Our heated tube mixer for the lab bench stands on six of these, so we need 9,000 a year. They hold its plastic base 14 mm above the bench, which leaves room for the air inlets and drains underneath. Each one mates with a flat seat on the base, at least 23 mm across. In the middle of the seat is a blind hole in a plastic boss, 12.5 mm deep and tapering from 3.7 to 3.3 mm.

The instrument weighs 74 N, and a user may press down on it with another 100 N. On an uneven bench one foot may carry half of that, about 87 N. While it runs, about 3 N of unbalanced pull swings round 30 times a second, and the instrument must not creep. Spilled samples run out on to the bench around the feet, and everything gets wiped with 70% ethanol.

The foot has to grip a wet bench and keep its fastener off it. I press it in NBR from a weighed charge. Holding 3 N with 74 N of weight needs a friction of only 3 / 74 = 0.04.

It is a plain round, 14 mm high, 18 mm across at the bench and 19 mm at the base. The taper lets it leave a mould that parts at the upper face. A 4.2 × 16 mm tapping screw passes through a 4.4 mm hole and reaches 11 mm into the boss, 1.5 mm short of the bottom. Its head sits in a recess 9 mm deep. As the head is 3.5 mm high, it stays 5.5 mm above the bench. The 5 mm of rubber above the head is what the screw clamps.

The lower rim is rounded by 1.5 mm. That leaves a ring from 9.6 to 15 mm on the bench, about 105 mm². At 87 N it carries about 0.8 MPa.

The part in OpenSCAD (millimetres):

```openscad
// Foot.

$fn = 96;

BASE_Z = 14;
FOOT_D = 19;
FOOT_SEAT = 9;

bottom_r = FOOT_D / 2 - 0.5;
top_r = FOOT_D / 2;
seat_bottom_r = 4.8;
seat_top_r = 4.5;
hole_r = 2.2;
fillet_r = 1.5;
fillet_steps = 24;

// The fillet is tangent to the bottom face and to the tapered side.
taper = atan((top_r - bottom_r) / BASE_Z);
fillet_x = bottom_r - fillet_r * (1 - sin(taper)) / cos(taper);

module foot() {
    rotate_extrude()
        polygon(concat(
            [[seat_bottom_r, 0]],
            [for (i = [0 : fillet_steps])
                let (a = -90 + (90 - taper) * i / fillet_steps)
                [fillet_x + fillet_r * cos(a), fillet_r + fillet_r * sin(a)]],
            [
                [top_r, BASE_Z],
                [hole_r, BASE_Z],
                [hole_r, FOOT_SEAT],
                [seat_top_r, FOOT_SEAT]
            ]
        ));
}

foot();
```
